A small contest robot needs a cover over its wiring, and the crew wants to check the plugs without taking it off. The cover rests on two posts with M3 threads in their tops, at (8, −43.5) and (−8, 43.5) mm from the robot's centre. On the left, a sensor's plug and its ribbon rise past the cover's level; they and the fingers that pull the plug need the space beyond x = −37 for 25 mm to either side of the middle. Someone may lean on the centre with 100 N. It is used indoors, must stay inside a circle of 120 mm, and is wanted five times a year.

The crew must see through it, so the cover is clear acrylic. It is a flat shape, and the laser cuts it in one pass and leaves a polished edge that needs no more work.

The thickness follows from the hand load. The posts are 88.5 mm apart, so 100 N in the middle gives 100 × 88.5 / 4 = 2,210 N·mm. Across the middle the sheet is 81 mm wide. At 5 mm thick its section modulus is 81 × 25 / 6 = 337 mm³, and the stress 6.6 MPa. It sags by about 0.6 mm.

The outline is 90 by 98 mm with R34 corners. A notch 56 mm long cuts the left side back to x = −36 for the plug and ribbon, and its corners are rounded to R2. Two 3.6 mm holes give the M3 screws some play, and 3.7 mm of sheet remains between each hole and the edge.

The part in CadQuery (millimetres):

```python
"""Lid."""

import cadquery as cq

POST_X, POST_Y = 8, 43.5
LID_W, LID_L, LID_T, LID_R = 90, 98, 5, 34
LID_NOTCH_AT, LID_NOTCH_L, LID_NOTCH_R = 36, 56, 2
LID_HOLE = 3.6
POSTS = [(POST_X, -POST_Y), (-POST_X, POST_Y)]

notch = (
    cq.Workplane("XY")
    .center(-LID_NOTCH_AT - LID_W / 2, 0)
    .rect(LID_W, LID_NOTCH_L)
    .extrude(LID_T)
)

lid = (
    cq.Workplane("XY")
    .rect(LID_W, LID_L)
    .extrude(LID_T)
    .edges("|Z")
    .fillet(LID_R)
    .cut(notch)
)
lid = (
    lid.edges("|Z")
    .filter(lambda e: abs(abs(e.Center().y) - LID_NOTCH_L / 2) < 0.01)
    .fillet(LID_NOTCH_R)
)
lid = (
    lid.faces(">Z")
    .workplane(origin=(0, 0, 0))
    .pushPoints(POSTS)
    .hole(LID_HOLE)
)

result = lid
```
